Sixty thousand of these a year: the screw that tunes a drumhead, twenty to a drum.

Take the top of its washer as datum. The washer (6.4 mm bore, 12 outside, 1.6 thick) lies on a hoop with a clearance hole. The nut, No. 12-24 UNC, begins 28.1 mm below the datum and is 15 mm long, with a countersunk mouth. Below it is another 14.7 mm of free bore, 6.4 mm wide. As the head stretches, hoop and screw sink about 5 mm.

The hoop's rim stands 7.6 mm from the screw's axis and rises 11.9 mm above the datum. Sticks land across the top of that rim, and must not catch the screw.

It is turned with the standard drum key for a 5.5 mm square. The highest pull is 1,000 N. Sweat gets on it, and it is in full view.

At this volume the rod is cold-headed from C10C steel, thread rolled and chromed. Heading makes square and collar without waste.

It is 42 mm long under the collar, so the tip reaches 13.9 mm into the 15 mm nut. The thread covers the lower 32 mm; 18 mm of it is still above the nut, far more than the 5 mm that the hoop sinks. At 1,000 N the thread carries 1,000 / 15.6 mm² = 64 MPa.

The shank is 4.7 mm, just under the thread's pitch diameter of 4.8, as thread rolling needs. A 0.7 mm chamfer helps the tip into the nut.

The collar, 9 mm across and 2 thick, bears on the washer and clears the rim by 3.1 mm. Above it the 5.5 mm square is 7.5 mm high with a domed end. The whole head is 9.5 mm high, 2.4 mm below the rim's top, out of reach of sticks.

CAD program (FreeCAD, mm):

```python
"""Tension rod."""

import FreeCAD as App
import Part
from FreeCAD import Vector

ROD_D = 5.49
ROD_SHANK = 4.7
ROD_LENGTH = 42
ROD_THREAD = 32
ROD_POINT = 0.7
ROD_COLLAR_D, ROD_COLLAR, SQUARE, SQUARE_H, ROD_HEAD_D, ROD_DOME = 9, 2, 5.5, 7.5, 7, 2.5


def top_edge(shape):
    return max(shape.Edges, key=lambda e: e.CenterOfMass.z)


def bottom_edge(shape):
    return min(shape.Edges, key=lambda e: e.CenterOfMass.z)


head = Part.makeCylinder(ROD_HEAD_D / 2, ROD_COLLAR + SQUARE_H)
head = head.makeFillet(ROD_DOME, [top_edge(head)])
head = head.common(
    Part.makeBox(
        SQUARE, SQUARE, ROD_COLLAR + SQUARE_H, Vector(-SQUARE / 2, -SQUARE / 2, 0)
    )
)

collar = Part.makeCylinder(ROD_COLLAR_D / 2, ROD_COLLAR)
collar = collar.makeFillet(0.7, [top_edge(collar)])

thread = Part.makeCylinder(ROD_D / 2, ROD_THREAD, Vector(0, 0, -ROD_LENGTH))
thread = thread.makeChamfer(ROD_POINT, [bottom_edge(thread)])

# The shank starts above the point so that the chamfer stays clear
shank = Part.makeCylinder(
    ROD_SHANK / 2, ROD_LENGTH - ROD_POINT, Vector(0, 0, -ROD_LENGTH + ROD_POINT)
)

rod = head.fuse(collar).fuse(shank).fuse(thread).removeSplitter()

result = rod
Part.show(result)
```
